An AC solenoid pulls this plunger toward a fixed pole, and a pin on its front shifts a hydraulic valve. Distances start at the pole's face and run away from the valve.

- It slides in a closed, oil-filled tube of 17.5 mm bore, largely magnetic.
- At rest its front is at 2.8 mm; energised, it strikes the pole.
- The opposite solenoid pushes it back by 2.8 mm from rest. The head of a hand pin blocks the tube at 30.1 mm.
- The push pin is 5 mm across, with a 4.02 mm spigot 7 mm long to be pressed into the front up to its shoulder.
- Peak flux 0.33 mWb at 50 Hz.
- When the current stops it must let go under a 24 N spring.
- About 0.3 m/s, 6,000 strokes an hour.
- 100,000 a year.

Alternating flux wants a magnetic steel of high resistivity, so I turn it from 430 stainless bar. At 17.36 mm across, less its slots and the pin's hole, the section is 210 mm² and the flux peaks at 1.6 T.

Electroless nickel 0.05 mm thick, with at least 11% phosphorus, covers the ground surface; the pin's hole is plugged in the bath, or it would close to 3.9 mm. As plated, with no hardening bake, this nickel is hard and, unlike the plain metal, non-magnetic: it keeps iron off iron in the tube, and on the front face it leaves a small gap that breaks the residual pull. Plated, the piece has 0.04 mm of play in the bore.

With that fit the oil can't get round it, so two open slots run the full length, 2.4 mm wide and 2.9 mm deep. At 0.3 m/s the oil passes them at about 5 m/s.

A length of 24 mm leaves 3.3 mm behind it at rest, 0.5 mm more than the other solenoid needs. The pin's hole is 4 mm across and 8 mm deep, so the spigot never bottoms and the shoulder sets the stroke.

The model, in CadQuery:

```python
"""Armature. Here x starts at its front, which rests 2.8 mm from the pole's face, and runs away from the valve."""

import cadquery as cq

CHAMFER = 0.5
TUBE_BORE = 17.5
ARMATURE_COAT, ARMATURE_PLAY = 0.05, 0.04  # hard, non-magnetic nickel keeps its iron off the tube's, and is the residual gap on the pole, so that it doesn't stick
ARMATURE_D, ARMATURE_L, OIL_SLOT_W, OIL_SLOT_DEPTH = TUBE_BORE - 2 * ARMATURE_COAT - ARMATURE_PLAY, 24, 2.381, 2.9
SPIGOT_D = 4
PIN_HOLE_DEPTH = 8
ARMATURE_OUTSIDE = [(0, ARMATURE_D - 2 * CHAMFER), (CHAMFER, ARMATURE_D), (ARMATURE_L - CHAMFER, ARMATURE_D), (ARMATURE_L, ARMATURE_D - 2 * CHAMFER)]


def half_section(points):
    """The outline between (x, diameter) points, to revolve about x."""
    return cq.Workplane("XY").polyline([(x, d / 2) for x, d in points]).close()


def drilled(depth, d):
    """The half section of a drilled hole that runs along x."""
    return half_section([(0, 0), (0, d), (depth, d), (depth + 0.3 * d, 0)])


pin_hole = drilled(PIN_HOLE_DEPTH, SPIGOT_D).revolve(360, (0, 0, 0), (1, 0, 0))
oil_slots = (
    cq.Workplane("XY")
    .pushPoints([(ARMATURE_L / 2, 0, ARMATURE_D / 2), (ARMATURE_L / 2, 0, -ARMATURE_D / 2)])
    .box(ARMATURE_L, OIL_SLOT_W, 2 * OIL_SLOT_DEPTH)
)
armature = (
    half_section([(0, 0), *ARMATURE_OUTSIDE, (ARMATURE_L, 0)])
    .revolve(360, (0, 0, 0), (1, 0, 0))
    .cut(pin_hole)
    .cut(oil_slots)
)

result = armature
```
